Two small slides in a stamping die each punch a hole sideways and are drawn back by a coil spring. Behind each stands a fixed block, which is your part. It ends the slide's return, carries the spring and limits the forward travel.

Take the die's deck and the slide's centre line as datums. The slide's rear face, from 10 to 70 mm above the deck, comes to rest against the block. A spool fixed to that face runs back through the block at 55 mm height. It is 16 mm in diameter for 62 mm, then steps up to 26 mm. This shoulder must meet the block after 37 mm of travel.

The spring, 36 mm outside and 28 mm inside, surrounds the spool and pushes forward on the block's rear. It gives about 220 N at rest and 470 N at the working stroke of 35 mm.

On one side a sensor passes, its near side 33 mm from the centre line. Expect oil and metal chips. Yearly need: 2.

The spool sets the block's thickness: 62 mm of thin length less 37 mm of travel leaves 25 mm. The rear face then serves both as the spring's seat and as the forward stop.

The spring reaches 73 mm above the deck (55 + 18), so the block is 76 mm high and supports the whole coil. At 60 mm wide it stays 3 mm clear of the sensor. The hole for the spool is 16.5 mm, which leaves 0.25 mm a side so that the spool never guides the slide.

Two M8 screws go down through the block, 19 mm each side of the centre line, with 3.25 mm of wall between their counterbores and the spool's hole. At full spring force the block tries to tip over its front edge. Each screw then holds about 1 kN (470 N x 55 / 12.5 / 2), which is little for an M8.

With such loads, C45 milled from the solid and oiled is enough, without hardening.

The part in FreeCAD (millimetres):

```python
"""Cam stop."""

import FreeCAD as App
import Part
from FreeCAD import Vector

# M8 screws
CLEAR = 9
BORE = 15
CORNER_BEVEL = 3
SIDES = (1, -1)


def both(points):
    """The points and their mirror images across the centre line."""
    return [(side * x, y) for side in SIDES for x, y in points]


STAND_Z = 55
CAM_STOP = (60, 25, 76)
SPOOL_Z = STAND_Z
SEAT = 33
SCREWS = both([(19, 0)])
SPOOL_WAY_D = 16.5


def screw_holes(top):
    """Counterbored screw holes through a piece of that height."""
    holes = []
    for x, y in SCREWS:
        holes.append(Part.makeCylinder(CLEAR / 2, top, Vector(x, y, 0)))
        holes.append(Part.makeCylinder(BORE / 2, top - SEAT, Vector(x, y, SEAT)))
    return holes


def bevelled(w, l, bevel):
    x, y = w / 2, l / 2
    points = [
        Vector(-x + bevel, -y, 0), Vector(x - bevel, -y, 0),
        Vector(x, -y + bevel, 0), Vector(x, y - bevel, 0),
        Vector(x - bevel, y, 0), Vector(-x + bevel, y, 0),
        Vector(-x, y - bevel, 0), Vector(-x, -y + bevel, 0),
    ]
    return Part.Face(Part.makePolygon(points + points[:1]))


def block(size, bevel=CORNER_BEVEL):
    p = bevelled(size[0], size[1], bevel).extrude(Vector(0, 0, size[2]))
    for hole in screw_holes(size[2]):
        p = p.cut(hole)
    return p


p = block(CAM_STOP)
spool_way = Part.makeCylinder(
    SPOOL_WAY_D / 2, CAM_STOP[1], Vector(0, -CAM_STOP[1] / 2, SPOOL_Z), Vector(0, 1, 0)
)
p = p.cut(spool_way)

result = p.removeSplitter()
Part.show(result)
```
